Design the fitting by which a chain actuator holds a window sash. Use the sash's face as datum.

The chain ends in an aluminium head with a round eye, 49 mm long and 5.5 mm in outside radius. A 4 mm pin, 62 mm long under its head, goes through the eye and is closed with a lock nut that needs 5 mm of thread. The pin's axis must lie 13 mm off the sash, parallel to it, and the head must swing 30 degrees each way. Installers fix the fitting with two pan-head screws, ST4.2 or ST4.8, and reach them before the chain is connected.

The chain normally pulls or pushes with 400 N, at right angles to the sash. When its overload stop trips, 610 N can occur. The place is damp, and visible from the room. Plan for 20,000 a year.

A U of 3 mm stainless 304, 16 mm wide, holds the pin at both ends of the eye. It is stamped flat and bent. The ears are 49.6 mm apart, which leaves the head 0.3 mm a side. Their 4.3 mm holes are drilled after bending, so that they line up for the pin.

Over the ears the bracket measures 55.6 mm, so the 62 mm pin leaves 6.4 mm for the nut. The base holds two 5 mm holes 28 mm apart, between the ears. Under the eye 13 - 3 - 5.5 = 4.5 mm remain for the screw heads.

A pull bends the base between ear and screw. At 400 N the section through a hole sees 200 x 12.3 / 16.5 = 149 MPa. At 610 N it is 227 MPa, about the yield of 304. The screw heads stiffen that place, but a slight set can't be ruled out, so this is the point to proof-test.

The model, in build123d:

```python
"""Sash bracket."""

import math
from build123d import *

HEAD_L = 49
BRACKET_T = SASH_T = 3
SASH_W, SASH_GAP, SASH_EAR_Z, SASH_EAR_HOLE, SASH_HOLE, SASH_HOLES = 16, HEAD_L + 0.6, 13, 4.3, 5, 28  # the head's eye clears the pan heads of the two fixing screws
ON_FLOOR = (Align.CENTER, Align.CENTER, Align.MIN)
CUT = Mode.SUBTRACT


def lean(height, draft):
    return abs(height) * math.tan(math.radians(draft))


def boss(places, d, z0, z1, draft=1.0, mode=Mode.ADD):
    """Round bosses, or cored holes, of diameter d at z0, which narrow by their draft on the way to z1."""
    low, high = (d / 2, d / 2 - lean(z1 - z0, draft))[::1 if z1 > z0 else -1]
    with Locations(*[(x, y, min(z0, z1)) for x, y in places]):
        if draft:
            Cone(low, high, abs(z1 - z0), align=ON_FLOOR, mode=mode)
        else:
            Cylinder(d / 2, abs(z1 - z0), align=ON_FLOOR, mode=mode)


def bore(places, d, z0, z1):
    boss(places, d, z0, z1, 0, CUT)


def rounded_outline(corners, plane=Plane.XY):
    """The face inside corners (x, y, radius)."""
    edges, ends = [], []
    for before, (x, y, r), after in zip([corners[-1], *corners], corners, [*corners[1:], corners[0]]):
        at = Vector(x, y)
        back, on = (Vector(*before[:2]) - at).normalized(), (Vector(*after[:2]) - at).normalized()
        half = math.radians(back.get_angle(on)) / 2
        start, end = at + back * (r / math.tan(half)), at + on * (r / math.tan(half))
        if r:
            edges.append(Edge.make_three_point_arc(start, at + (back + on).normalized() * (r / math.sin(half) - r), end))
        ends.append((start, end))
    edges += [Edge.make_line(a[1], b[0]) for a, b in zip(ends, [*ends[1:], ends[0]]) if (a[1] - b[0]).length > 1e-6]
    face = Face(Wire(edges))
    return plane * (face if face.normal_at().Z > 0 else -face)


def bend(x, way, width, t):
    """The quarter turn that rises from the sheet, with its outer face at x and the sheet along way."""
    with BuildSketch(Plane.XZ) as quarter, Locations((x + way * 2 * t, 2 * t)):
        Circle(2 * t)
        Circle(t, mode=CUT)
        Rectangle(2 * t, 2 * t, align=(Align.MAX if way > 0 else Align.MIN, Align.MAX), mode=Mode.INTERSECT)
    extrude(quarter.sketch, width / 2, both=True)


def upright(width, top, r, t):
    return rounded_outline([(-width / 2, 2 * t, 0), (width / 2, 2 * t, 0), (width / 2, top, r), (-width / 2, top, r)], Plane.YZ)


SASH_EAR_R = SASH_W / 2 - 0.5
SASH_L, SASH_EAR_H = SASH_GAP + 2 * SASH_T, SASH_EAR_Z + SASH_EAR_R

with BuildPart() as bracket:
    Box(SASH_L - 4 * SASH_T, SASH_W, SASH_T, align=ON_FLOOR)
    for side in (-1, 1):
        bend(side * SASH_L / 2, -side, SASH_W, SASH_T)
        extrude(Pos(side * SASH_L / 2) * upright(SASH_W, SASH_EAR_H, SASH_EAR_R, SASH_T), -side * SASH_T)
    bore([(-SASH_HOLES / 2, 0), (SASH_HOLES / 2, 0)], SASH_HOLE, 0, SASH_T)
    with Locations(Plane.YZ), Locations((0, SASH_EAR_Z)):
        Cylinder(SASH_EAR_HOLE / 2, SASH_L, mode=CUT)

result = bracket.part
```
